This rod links a motorcycle's gear pedal to the arm on its gearbox, pulling and pushing with up to 520 N. Zero is the centre of the lower ball joint.

That joint has a right-hand M6 stud whose thread ends at 36 mm, with a lock nut whose outer face is at 20 mm in the middle setting. The upper joint has a left-hand M6 stud and needs the same depth of thread; the rod's upper end comes at 134 mm. The ball centres are about 155 mm apart.

Riders set pedal height by turning the rod in place with a spanner, 3 mm each way on each stud. It is in plain view and in the weather. Weight counts. We make 400 a year.

The two stations give a length of 114 mm. Opposite threads let one turn move both joints.

In the middle setting the lower stud enters 16 mm, and 19 mm when turned fully in, so each end is tapped 21 mm deep. The ends are 10 mm across for 25 mm, which keeps a 2 mm wall round the thread, and 1.5 mm at the flats. Two flats, 9 mm across and 9 mm long, take a spanner at either end.

Between the ends the load is small, so the rod narrows to 8 mm over 3 mm cones. There 520 N gives 10 MPa. Buckling over 155 mm needs π² × 69,000 × 201 / 155² = 5.7 kN, eleven times the load. Aluminium 6061-T6 is therefore ample and light. The rod is turned, tapped from both ends, milled for the flats and anodised.

The part in OpenSCAD (millimetres):

```openscad
/*
Shift rod. z = 0 is its lower end, 20 mm above the centre of the lower ball joint in the middle setting.
Right-hand M6 at z = 0; left-hand M6 at the far end, for the motorcycle's own ball joint.
*/

$fn = 96;
eps = 0.01;

PITCH = 1;  // M6

ROD_L = 114;
ROD_D = 8;
ROD_END_D = 10;
ROD_END_L = 25;
ROD_CONE = 3;
ROD_FLATS = 9;
ROD_FLATS_L = 9;
ROD_THREAD = 21;

function core_hole(d, pitch = PITCH) = ceil((d - pitch) * 10) / 10;

// The room of a blind tapped hole that runs up from z = 0: the thread, and two pitches of core hole beyond.
module tapped(d, depth, pitch = PITCH) {
    translate([0, 0, -eps]) {
        cylinder(d = d, h = depth + eps);
        cylinder(d = core_hole(d, pitch), h = depth + 2 * pitch + eps);
    }
}

// Two spanner flats, facing along y.
module flats(across, length) {
    for (side = [1, -1])
        translate([0, side * (across / 2 + 5), (length - eps) / 2])
            cube([40, 10, length + eps], center = true);
}

module both_ends() {
    children();
    translate([0, 0, ROD_L]) mirror([0, 0, 1]) children();
}

module rod() {
    end = ROD_END_D / 2;
    waist = ROD_D / 2;
    cone_end = ROD_END_L + ROD_CONE;

    difference() {
        rotate_extrude()
            polygon([
                [0, 0],
                [end, 0],
                [end, ROD_END_L],
                [waist, cone_end],
                [waist, ROD_L - cone_end],
                [end, ROD_L - ROD_END_L],
                [end, ROD_L],
                [0, ROD_L]
            ]);
        both_ends() {
            flats(ROD_FLATS, ROD_FLATS_L);
            tapped(6, ROD_THREAD);
        }
    }
}

rod();
```
